Close the underside of a robotic mower's bumper band. The datum is the ground under the middle of the rear axle; distances are ahead of it and out to each side. The band's lower edge is 51.5 mm up. It passes 441 mm ahead in the middle, rounds corners near 403 ahead and 169 out, and ends 249 ahead and 191 out, with ribs that reach 198 out. Its six screw bosses end 80 mm up, at 419/45, 395/135 and 272/170 (ahead/out). The body's skirt begins 226 mm ahead with its hem at 53 mm, and the gap before it should be covered. Bumper and floor slide back 6 mm together, or up to 7 at one flank; a fixed guard begins at 204 mm. Casters sweep circles of 53 mm radius about 331/103.5. Five fixed mounts, at 392/0, 382/117 and 263/142, are unscrewed from below. Kerbs can push with 137 N. Yearly need: 20,000.

The floor moves with the band while the casters and mounts stay put, so it is a U-shaped plate with a large opening. Ahead of each caster the opening leaves nearly 7 mm to the swept circle, just more than the 6 mm stroke. It also bares all five mount screws, and notches of 28 x 30 mm widen it at three of them.

The plate is 3 mm thick and stands 0.4 mm proud of the band all round. It runs back to about 214 mm, under the skirt's hem, which covers the gap; after the full stroke it is still more than 2 mm from the fixed guard.

The bosses end 28.5 mm above the plate. Six tubes rise to them and sink the screw heads, so 16 mm screws do and no head catches the ground. PBT-GF30 is stiff enough for kerbs. The piece comes from a two-plate mould, gated at the nose.

CAD program (FreeCAD, mm):

```python
"""Bumper floor."""

import math
import FreeCAD as App
import Part
from FreeCAD import Vector

DRAFT = 1
RIB_COVE = 1
CLEAR = 4.3
BUMPER_Z = (51.5, 99.7)
BUMPER_NOSE = [(0, -460, 346), (169, -403.3, 72)]
BUMPER_RIBS, RIB_PITCH, FIRST_RIB_Y = [(176.3, 185.5), (181, 190), (184.5, 193), (187, 195.5), (189, 197.5)], 22.8, -350.5  # x of root and crest
MOUNTS = [((0, -392), (0, -364)), ((117, -382), (106, -364)), ((142, -263), (132, -263))]
BUMPER_SCREWS = [(45, -419), (135, -395), (170, -272)]
BUMPER_SCREW_Z = 80


def tan(degrees):
    return math.tan(math.radians(degrees))


def rect(x0, x1, y0, y1, r=0):
    return [(x0, y0, r), (x1, y0, r), (x1, y1, r), (x0, y1, r)]


def oblong(width, length, r=0, x=0, y=0):
    return rect(x - width / 2, x + width / 2, y - length / 2, y + length / 2, r)


def both(half):
    """Points at +x, followed by their mirror images."""
    return [*half, *((-p[0], *p[1:]) for p in reversed(half) if p[0])]


def outline(corners, grow=0.0, z=0.0):
    """A closed wire through corners (x, y, radius), moved outward by grow."""
    points = [Vector(c[0], c[1], z) for c in corners]
    sense = math.copysign(1, sum(a.cross(b).z for a, b in zip(points, points[1:] + points[:1])))
    turns = []
    for k, point in enumerate(points):
        come = (point - points[k - 1]).normalize()
        go = (points[(k + 1) % len(points)] - point).normalize()
        out = Vector(come.y + go.y, -come.x - go.x, 0) * (sense / (1 + come.dot(go)))
        corner, convex = point + out * grow, math.copysign(1, come.cross(go).z) * sense
        if len(corners[k]) < 3 or not corners[k][2]:
            turns.append((corner, None, corner))
            continue
        radius = max(corners[k][2] + convex * grow, 0.3)
        reach = radius * math.sqrt(out.dot(out) - 1)
        middle = corner - out * (convex * radius * (out.Length - 1) / out.Length)
        turns.append((corner - come * reach, middle, corner + go * reach))
    edges = []
    for (start, middle, end), following in zip(turns, turns[1:] + turns[:1]):
        if middle is not None:
            edges.append(Part.Arc(start, middle, end).toShape())
        edges.append(Part.LineSegment(end, following[0]).toShape())
    return Part.Wire(edges)


def prism(corners, z0, z1, draft=DRAFT, grow=0.0):
    """An outline at z0, extruded to z1; it narrows on its way by the draft."""
    foot = outline(corners, grow, z0)
    if draft:
        return Part.makeLoft([foot, outline(corners, grow - abs(z1 - z0) * tan(draft), z1)], True, True)
    return Part.Face(foot).extrude(Vector(0, 0, z1 - z0))


def post(d, x, y, z0, z1, draft=0.6):
    """A round post or hole, d across at z0, that narrows toward z1 by the draft."""
    if draft:
        return Part.makeCone(d / 2, d / 2 - (z1 - z0) * tan(draft), z1 - z0, Vector(x, y, z0))
    return Part.makeCylinder(d / 2, z1 - z0, Vector(x, y, z0))


def boss_roots(part, level):
    """The circles in which free-standing bosses meet the floor at this level."""
    return [e for e in part.Edges if len(e.Vertexes) == 1 and isinstance(e.Curve, Part.Circle) and abs(e.CenterOfMass.z - level) < 0.01]


def screw_wells(part, places, mouth, seat):
    """Tubes that sink the screws' heads from the face at mouth; their floors bear at seat."""
    floor = seat - 2.5
    part = part.fuse([post(13.6, x, y, mouth + 1, seat) for x, y in places])
    part = part.cut([post(9, x, y, mouth, floor) for x, y in places])
    return part.cut([post(CLEAR, x, y, floor, seat, 0) for x, y in places])


def bumper_plan(end):
    half = [*BUMPER_NOSE]
    for k, (root, crest) in enumerate(BUMPER_RIBS):
        y, after = FIRST_RIB_Y + k * RIB_PITCH, BUMPER_RIBS[k + 1][0] - 0.4 if k + 1 < len(BUMPER_RIBS) else root + 1.5
        half += [(root, y - 9.8), (crest - 0.7, y - 5.5), (crest + 0.7, y + 5.5), (after, y + 9.8)]
    return both([*half, (half[-1][0] + 1, end)])


top = BUMPER_Z[0]
opening = [(0, -408, 200), (95, -392, 20), (138, -388, 20), (162, -362, 30), (168, -322, 20), (150, -298, 6), (150, -190)]
floor = prism(bumper_plan(-214), top, top - 3, grow=0.4)
floor = floor.cut(prism(both(opening), top, top - 3, 0))
for x, y in both([MOUNTS[0][0], MOUNTS[2][0]]):  # notches under three of the mounts
    floor = floor.cut(prism(oblong(28, 30, 2, x, y), top, top - 3, 0))
floor = screw_wells(floor, both(BUMPER_SCREWS), top - 3, BUMPER_SCREW_Z)
floor = floor.makeFillet(RIB_COVE, boss_roots(floor, top))

result = floor
Part.show(result)
```
